This is the internal base of a benchtop plate-handling robot. It carries everything inside a formed plastic housing. 400 a year.

Datum: pivot axis, x lengthwise, mm.
- Room: 670 x 206, with 3 free underneath.
- Supports: six 12 mm spacers at (0 and ±270, ±88), M4 screws from below.
- Pivot housing on top: 80 across, four M4 threads on a 66 circle at 45°. Tipping moment up to 22 N m.
- Rack posts: M4 threads at (±195, ±92) and (±300, ±92); 60 N per rack.
- Power supply: M3 threads at (212.5, 35) and (267.5, 35).
- Circuit board: M3 studs at (60 and 180, -67 and 23).
- End panels: M4 screws at (311, -72, -38, 58 and 74), repeated half a turn round.
- Cable clip: M3 at (-9, 56). Earth screw: M4 at (282, -24).
- Platform thumbscrews: M5 from below at (-150, ±70) and (100, 70).
- Whole machine under 18 kg; mains earth bonds here.

Everything it carries stands at one level, so a plain plate does the job: 636 x 200 x 6 mm aluminium, laser-cut, then drilled, tapped and countersunk in a jig. It weighs 2.1 kg; steel of that thickness would weigh 6 kg.

The worst load is the 22 N m tipping moment across the plate. The two middle supports, 176 mm apart, answer with 125 N each. At the pivot housing's edge, 48 mm inward, that bends the plate with 6 N m. Over a strip 80 mm wide and 6 mm thick the stress is 6,000 / 480 = 12.5 MPa, far below yield.

Only 3 mm is free underneath, so the screws for posts, pivot and supply come up through countersinks and end flush. Everything that is screwed down from above, and the six floor screws, use threads in the plate itself, which saves loose nuts in places no spanner reaches. The surface stays bare, because the earth terminal and the end panels need metal contact.

CAD program (OpenSCAD, mm):

```openscad
// Chassis.

$fn = 96;

CHASSIS_L = 636;
CHASSIS_W = 200;
CHASSIS_T = 6;
PLATE_R = 8;
POST_XY = [for (x = [195, 300], y = [-92, 92]) [x, y]];
FLOOR_XY = [for (x = [-270, 0, 270], y = [-88, 88]) [x, y]];
DOCK_XY = [[-150, -70], [-150, 70], [100, 70]];
TAB_XY = [for (y = [-72, -38, 58, 74]) [311, y]];
SUPPLY_XY = [240, 35];
SUPPLY_PITCH = 55;
EARTH_XY = [282, -24];
BOARD_XY = [120, -22];
BOARD_HOLES = [120, 90];
PIVOT_PCD = 66;
CLIP_OFFSET = 9;
CHASSIS_CLIP = [-CLIP_OFFSET, 56];
CLEAR = [[2, 2.4], [2.5, 2.9], [3, 3.4], [4, 4.5]];
SINK = [[2, 4.4], [3, 6.3], [4, 9.4]];
eps = 0.01;

function both_ends(points) = concat(points, [for (p = points) -p]);

function either_side(size) = [-size / 2, size / 2];

PIVOT_XY = [for (x = either_side(PIVOT_PCD / sqrt(2)), y = either_side(PIVOT_PCD / sqrt(2))) [x, y]];
SUPPLY_HOLES = [for (x = either_side(SUPPLY_PITCH)) SUPPLY_XY + [x, 0]];
BOARD_POSTS = [for (x = either_side(BOARD_HOLES[0]), y = either_side(BOARD_HOLES[1])) BOARD_XY + [x, y]];

// Holes through the plate.
module drill(points, d) {
    for (p = points)
        translate([p[0], p[1], -eps])
            cylinder(d = d, h = CHASSIS_T + 2 * eps);
}

// Clearance holes, countersunk from below for ISO 7046 heads.
module sink(points, d) {
    head = lookup(d, SINK);
    drill(points, lookup(d, CLEAR));
    for (p = points)
        translate([p[0], p[1], -eps])
            cylinder(r1 = head / 2 + eps, r2 = d / 2, h = (head - d) / 2 + eps);
}

module chassis() {
    difference() {
        linear_extrude(CHASSIS_T)
            offset(r = PLATE_R)
                square([CHASSIS_L - 2 * PLATE_R, CHASSIS_W - 2 * PLATE_R], center = true);
        sink(concat(both_ends(POST_XY), PIVOT_XY), 4);
        sink(SUPPLY_HOLES, 3);
        drill(concat(FLOOR_XY, both_ends(TAB_XY), [EARTH_XY]), 4);
        drill(concat(BOARD_POSTS, [CHASSIS_CLIP]), 3);
        drill(DOCK_XY, 5);
    }
}

chassis();
```
